- Job: the top length of a small wind turbine's mast. It carries the turbine's head and hides the cables.
- Datum: the rotor shaft's axis, where it crosses the mast's axis.
- Above: a steel flange with a socket 48.6 mm across and 6 mm deep. The socket's floor lies 141 mm below the datum and is open in the middle, 36 mm across.
- Below: the buyer's mast, for pipe 48 mm outside. That joint must lie at least 250 mm below the blade tips, which reach 590 mm below the datum.
- Three cables run down inside, with their splices.
- Load: 430 N of storm thrust, sideways at the datum.
- Outdoors, in rain and frost. No longer than 850 mm, for the carton.
- 20,000 a year.

The blade tips and the mast joint set the length: 590 + 250 − 141 = 699 mm at least. I cut 744, which puts the joint about 294 mm below the tips and still fits the carton.

The outside is 48 mm, as the buyer's mast requires, and it enters the socket with 0.3 mm a side. With a 4.5 mm wall the bore is 39, which leaves room for three cables and splices set at different heights.

The worst bending is at the lower end: 430 N × 0.885 m = 381 N m. The section modulus is 6,130 mm³, so the stress is 62 MPa, about a quarter of S235's yield. That leaves a reserve for gusts that repeat for years.

Plain S235 tube welds readily to the flange and needs only two saw cuts, then paint. I add no holes, because each would weaken the tube and let water in.

CAD program (build123d, mm):

```python
"""Pole. Z runs up the mast's axis from the pole's lower end; the brief's datum lies at z = 885."""

from build123d import *

HEAD_HEIGHT = 885  # the datum, above the pole's lower end
POLE_D, POLE_WALL = 48, 4.5
FLANGE_Z = -132  # the steel flange's top face, from the datum
TOWER_FLANGE_T = 15
SOCKET_DEPTH = 6
POLE_LENGTH = HEAD_HEIGHT + FLANGE_Z - TOWER_FLANGE_T + SOCKET_DEPTH
bore = POLE_D - 2 * POLE_WALL
outside = POLE_D
height = POLE_LENGTH
edge = 0

with BuildPart() as part:
    with BuildSketch():
        Circle(outside / 2)
        Circle(bore / 2, mode=Mode.SUBTRACT)
    extrude(amount=height)
    if edge:
        chamfer(part.edges().filter_by(GeomType.CIRCLE).group_by(SortBy.RADIUS)[-1], edge)

result = part.part
```
